A rover's wrist is tilted by a motor at the far end of the forearm. Two parallel rods, one on each side, carry the movement between equal levers.

- The lever pins are 338 mm apart.
- Bought fork ends sit on the pins. Their M5 thread is 10 mm deep and opens 30 mm from the pin. They come with right-hand or left-hand thread.
- At the ends of the wrist's travel the levers' effective length falls to 39 mm. The wrist's peak torque is 18 N m, pushing or pulling, and one rod may have to take it all.
- Both rods must be brought to exactly the same working length with all pins in place, by up to 1 mm at each end, and then locked.
- One rod also presses a switch roller, which can be set to suit.
- Two are needed a year.

18 N m on a 39 mm lever is about 460 N, and as a push it threatens to buckle the rod. An 8 mm bar of 7075 between pins 338 mm apart buckles at about 1.2 kN, so one rod alone has a margin of 2.7. The M5 ends see 32 MPa.

One end has a right-hand thread and the other a left-hand one. Turning the rod then changes its length with both pins in. A 3 mm cross hole takes a tommy bar, and marks the left-hand end.

Each thread enters its fork by 8.5 mm of the 10, so it can go 1 mm in or out. The 8 mm body stops early enough to leave room for a thin lock nut and that adjustment.

The rod is turned from bright bar, 295 mm long overall.

CAD program (FreeCAD, mm):

```python
"""Wrist rod."""

import FreeCAD as App
import Part
from FreeCAD import Vector

EDGE = 0.4  # chamfer of turned edges
THIN_NUT = (8, 2.5)
FORE_L = 286
SPOOL_X = -52
ROD_D, ROD_THREAD, ROD_SET, ROD_RUN_OUT = 8, 8.5, 1, 1.5  # an end's thread in its fork, and what it can be set in or out
TOMMY_HOLE, TOMMY_AT = 3, 8  # to turn a rod by; it marks the left-hand end
FORK_REACH = 30
X = Vector(1, 0, 0)


def profile(*corners):
    """The (radius, z) outline of a turned piece, from corners (diameter, z) or (diameter, z, chamfer)."""
    flat, points = [Vector(c[0] / 2, 0, c[1]) for c in corners], []
    for k, corner in enumerate(corners):
        here, beside = flat[k], (flat[k - 1], flat[(k + 1) % len(flat)])
        points += [here + (other - here).normalize() * corner[2] for other in beside] if len(corner) > 2 else [here]
    return points


def turned(points):
    """A (radius, z) outline revolved about z."""
    face = Part.Face(Part.makePolygon(points + [points[0]]))
    return face.revolve(Vector(0, 0, 0), Vector(0, 0, 1), 360)


def rod_shoulder(centres):
    return centres / 2 - FORK_REACH - THIN_NUT[1] - ROD_SET - ROD_RUN_OUT


def rod_profile(centres):
    """A push rod between two forks. One M5 end is right-handed and one left-handed: it is turned to the length of its twin with both pins in, and locked by two nuts."""
    shoulder, tip = rod_shoulder(centres), centres / 2 - FORK_REACH + ROD_THREAD
    end = [(ROD_D, shoulder, EDGE), (5, shoulder), (5, tip, 0.5), (0, tip)]
    return profile(*[(c[0], -c[1], *c[2:]) for c in reversed(end)], *end)


def push_rod(centres):
    rod = turned(rod_profile(centres))
    hole = Part.makeCylinder(TOMMY_HOLE / 2, 2 * ROD_D, Vector(-ROD_D, 0, rod_shoulder(centres) - TOMMY_AT), X)
    return rod.cut(hole)


WRIST_ROD_L = FORE_L - SPOOL_X

result = push_rod(WRIST_ROD_L)
Part.show(result)
```
